Where a robot's cables come up through its hollow elbow, they twist by 110° each way. Their upper end has to be held still, high enough to leave a long free length.

The bundle is 21 mm thick and rises on the elbow axis. It must be tied 108 mm above a steel plate, with a nylon band 4.8 mm wide and 1.3 mm thick. The plate offers two M4 threads, 16 mm apart, on a line 30.5 mm from the elbow axis. The holder touches the bundle on that side only. Allow 10 N sideways at the tie.

A push button hangs 138 mm above the plate, on nearly the same axis. Indoors, under a closed hood. We build 200 robots a year, with one of these in each.

A bent angle does this with one laser-cut blank and one bend. It is DC01 sheet, 1.9 mm thick and zinc plated.

The upright's back lies against the bundle, 10.5 mm from the axis, and the foot runs outward, so its two 4.5 mm holes sit 20 mm from that back. The band passes through two 5.5 mm holes, 16 mm apart, at 108 mm height. The width of 30 mm leaves 4 mm of metal outside each hole. The upright ends 14 mm above the tie, at 122 mm, and so stays 16 mm under the button.

10 N at 108 mm bends the foot of the upright with 1.08 N m. On 30 × 1.9 mm that is 60 MPa, with 1 to 2 mm of movement at the tie, which a cable bundle doesn't mind. The corners are rounded to 3 mm.

CAD program (CadQuery, mm):

```python
"""Elbow mast. The foot stands on the plate at z = 0; the upright's back is the face y = 0, so the elbow axis is at x = 0, y = -10.5."""

import cadquery as cq

CLEAR = {3: 3.4, 4: 4.5, 5: 5.5, 6: 6.6, 8: 9}

BRACKET_W, BRACKET_T, BRACKET_TIP, TIE_SPAN, TIE_HOLE, BRACKET_SCREWS = 30, 1.9, 14, 16, 5.5, 16
reach, tie = 20, 108


def bracket_spots(x, y):
    return [(x - BRACKET_SCREWS / 2, y), (x + BRACKET_SCREWS / 2, y)]


BRACKET_END = 7  # foot beyond the screws


def tie_spots(x, z):
    return [(x - TIE_SPAN / 2, z), (x + TIE_SPAN / 2, z)]


def angle_bracket(foot, upright, t):
    """A bent angle, with the outside of its corner at the origin."""
    return (
        cq.Workplane("YZ")
        .polyline([(0, 0), (foot, 0), (foot, t), (t, t), (t, upright), (0, upright)])
        .close()
        .extrude(BRACKET_W / 2, both=True)
        .edges("|X")
        .edges(cq.selectors.NearestToPointSelector((0, t, t)))
        .fillet(t)
        .edges("|X")
        .edges(cq.selectors.NearestToPointSelector((0, 0, 0)))
        .fillet(2 * t)
    )


t, high = BRACKET_T, tie + BRACKET_TIP

part = angle_bracket(reach + BRACKET_END, high, t)
part = part.edges("(|Y and >Z) or (|Z and >Y)").fillet(3)

screw_holes = cq.Workplane("XY").pushPoints(bracket_spots(0, reach)).circle(CLEAR[4] / 2).extrude(t)
tie_holes = cq.Workplane("XZ").pushPoints(tie_spots(0, tie)).circle(TIE_HOLE / 2).extrude(-t)

result = part.cut(screw_holes).cut(tie_holes)
```
